This lever turns the blade shaft of a snap-action switch. The shaft ends in a 13 mm square. Measure angles anticlockwise about its axis from the line to a flat steel pan 30 mm away. In the off position one pair of the square's flats lies at 5 degrees; switching on turns the shaft 40 degrees further, and the lever itself must stop it at both ends against the pan. A spring post with a 5 mm tail sits 45 mm from the axis, at 165 degrees when off, and pulls with up to 230 N, 12 mm out from the lever's face. A shoulder on the shaft and a screwed-on washer hold the lever square to the shaft. If the blades stick, a kicker must be able to push the lever back towards off: it meets it at 281.5 degrees in the on position, about 40 mm from the axis, with up to 400 N. Indoors, greased; 1,500 a year.

Stops and kicker act in the plate's own plane. The spring pulls 12 mm off its face, 13.5 mm from its middle, and bends it with 230 x 0.0135 = 3.1 N m. Across the post's hole, where 13.2 mm of width is left, that makes about 160 MPa, against a yield of 355 MPa, so one flat plate can serve all three. I laser-cut it from 3 mm S355, because a forced handle puts 400 x 0.040 = 16 N m through it, and zinc plate it.

A square hole of 13.3 mm slides over the shaft and leaves about 1.3 degrees of play each way. The post's 5.1 mm hole is 45 mm out.

Two horns end in 8 mm radii, and one or the other lands on the pan. Their centres are 38.4 mm from the axis for off and 29.6 mm for on, so in each end position the centre stands 22 mm towards the pan and the radius makes up the 30 mm. Rounded ends land cleanly despite the play.

A tooth reaches 43.5 mm from the axis. Its flank is radial, so the kicker pushes square on it, and its back slopes into the body to give a broad root.

CAD program (build123d, mm):

```python
"""Crank. The x axis here stands at 160 degrees from the line to the pan when off, and at 200 when on."""

from math import cos, radians, sin
from build123d import *

PLATE = 3
PAN_Y = 96
AXIS = (66, 141)
THROW = 40
TOGGLE_R = 45
TOGGLE_BIAS = 5
DOG_R = 43.5
DOG_ANGLE = 281.5
TAIL_HOLE = 5.1
ROTOR_H = PAN_Y - AXIS[0]
SQUARE_HOLE = 13.3


def polar(r, angle, at=(0, 0)):
    return (at[0] + r * cos(radians(angle)), at[1] + r * sin(radians(angle)))


def holes(d, places):
    """Round holes in the sketch at hand."""
    with Locations(*places):
        Circle(d / 2, mode=Mode.SUBTRACT)


def outline(points, r):
    """A polygon with rounded corners in the sketch at hand."""
    with BuildSketch() as shape:
        Polygon(*points, align=None)
        fillet(shape.vertices(), r)
    add(shape.sketch)


def dog(angle):
    """A tooth in the sketch at hand, whose radial flank meets the kicker."""
    outline([polar(20, angle), polar(20, angle - 35), polar(DOG_R, angle - 8), polar(DOG_R, angle)], 1)


with BuildPart() as crank:
    with BuildSketch():
        horns = [polar((ROTOR_H - 8) / cos(radians(180 - THROW / 2 - abs(angle))), angle) for angle in (118, -105)]
        Polygon(polar(TOGGLE_R, TOGGLE_BIAS), *horns, align=None)
        offset(amount=8)
        dog(DOG_ANGLE - 180 - THROW / 2)
        Rectangle(SQUARE_HOLE, SQUARE_HOLE, rotation=45 - THROW / 2, mode=Mode.SUBTRACT)
        holes(TAIL_HOLE, [polar(TOGGLE_R, TOGGLE_BIAS)])
    extrude(amount=PLATE)

result = crank.part
```
